In a wafer robot, a round drum with the arm's drives rides up and down on two rails. This part joins the drum to the rails' guide blocks.

Datum: y 0 is the face of the guide blocks, x 0 and y 80 the drum's axis, z 0 the part's lowest level (mm).
- Four guide blocks, 32 wide: centres at x ±22, z 23 and 97. Each has M3 threads, 4 deep, at ±12.5 across and ±10 along. The left pair must set the part square to its rail.
- Drum: 132 across, held from inside by M5 screws at x 0, z 23, 61 and 99 that reach 10.5 past its wall.
- Yoke: lies on top at z 115, with M4 screws at x ±22, y 8 that reach 10.5 down.
- Lower bumper: 12 across, meets the underside at x 0, y 6.5.
- Load: 7.7 kg travels, and a couple of 10 N m tilts it.
- ISO class 3, 18 to 28 °C; 100 a year.

The drum needs a bed that keeps it upright, so the carriage is a block with a round saddle of 132 mm cut along its full 115 mm height. It is milled from 6061-T6 aluminium, 80 mm wide and 20 mm thick, and anodised.

At the bottom of the saddle 80 − 66 = 14 mm is left. That gives the three M5 screws their thread and the 12 mm bumper a full face to meet. Counting only 14 mm of thickness, and 80 − 4 × 6.5 = 54 mm of width between the screw holes, the 10 N m causes 10,000 / (54 × 14² / 6) = 5.7 MPa.

Sixteen M3 screws hold the guide blocks. Their heads end 11.5 mm from the block face, while the saddle over the inner rows lies more than 14 mm from it, so the drum does not touch them.

A ledge 3 mm high runs down the left edge. The left guide blocks lie against it, which squares the carriage to that rail.

The model, in OpenSCAD:

```openscad
// Carriage.

$fn = 96;
eps = 0.01;

PITCH = 0.7;        // M4
CLEARANCE = 3.4;    // M3
COUNTERBORE = 6.5;  // M3
CAP_SUNK = 4.5;     // M4

// The lift's miniature profile rails and their ball blocks, size 15
GUIDE_HEIGHT = 16;
BLOCK_W = 32;
ACROSS = 25;
ALONG = 20;

COVER_D = 220;
SHEET = 1.5;
DIMPLE_H = 2;
PLATE_T = 12;
RAIL_SEAT = 1.5;
PLATE_Y = -COVER_D / 2 + SHEET + DIMPLE_H;
PLATE_BACK = PLATE_Y + PLATE_T;
RAIL_X = 22;
BLOCK_Z = [152, 226];
CARRIAGE_W = 80;
CARRIAGE_T = 20;
CARRIAGE_Z = 129;
YOKE_Z = 244;
YOKE_T = 10;
DATUM_H = 3;
CARRIAGE_SUNK = 11.5;
YOKE_SCREW_Y = 8;
RAIL_Y = PLATE_BACK - RAIL_SEAT;
CARRIAGE_Y = RAIL_Y + GUIDE_HEIGHT;
DATUM_X = -RAIL_X - BLOCK_W / 2;
CARRIAGE_H = YOKE_Z - CARRIAGE_Z;
DRUM_D = 132;
BAR_Z = 190;
BAR_PITCH = 38;

DRUM_SCREW_M = 5;
YOKE_SCREW_M = 4;
YOKE_SCREW_L = 16;


// A blind tapped hole, down from the origin, for a screw that goes in by reach.
module thread(m, reach) {
    depth = ceil(2 * (reach + 1.5 * PITCH)) / 2;
    drill_d = m - PITCH;
    drill_depth = depth + 2 * PITCH;
    rotate_extrude()
        polygon([
            [0, eps],
            [m / 2, eps],
            [m / 2, -depth],
            [drill_d / 2, -depth],
            [drill_d / 2, -drill_depth],
            [0, -drill_depth - 0.3 * drill_d]  // the drill's point
        ]);
}

// Clearance hole along +y with its counterbore.
module cleared() {
    grip = CARRIAGE_T - CARRIAGE_SUNK;
    rotate([-90, 0, 0]) {
        translate([0, 0, -eps])
            cylinder(d = CLEARANCE, h = grip + 2 * eps);
        translate([0, 0, grip])
            cylinder(d = COUNTERBORE, h = CARRIAGE_SUNK + eps);
    }
}

module carriage_screws() {
    for (x = [-RAIL_X, RAIL_X], z = BLOCK_Z, i = [-1, 1], k = [-1, 1])
        translate([x + i * ACROSS / 2, 0, z - CARRIAGE_Z + k * ALONG / 2])
            cleared();
}

module drum_screws() {
    for (k = [-1, 0, 1])
        translate([0, -eps, BAR_Z - CARRIAGE_Z + k * BAR_PITCH])
            rotate([-90, 0, 0])
                cylinder(d = DRUM_SCREW_M, h = CARRIAGE_T);
}

module yoke_screws() {
    for (x = [-RAIL_X, RAIL_X])
        translate([x, YOKE_SCREW_Y, CARRIAGE_H])
            thread(YOKE_SCREW_M, YOKE_SCREW_L - (YOKE_T - CAP_SUNK));
}


difference() {
    union() {
        translate([-CARRIAGE_W / 2, 0, 0])
            cube([CARRIAGE_W, CARRIAGE_T, CARRIAGE_H]);
        // the left blocks lie against this ledge
        translate([-CARRIAGE_W / 2, -DATUM_H, 0])
            cube([DATUM_X + CARRIAGE_W / 2, DATUM_H + 1, CARRIAGE_H]);
    }
    // the drum's saddle
    translate([0, -CARRIAGE_Y, -eps])
        cylinder(d = DRUM_D, h = CARRIAGE_H + 2 * eps, $fn = 360);
    carriage_screws();
    drum_screws();
    yoke_screws();
}
```
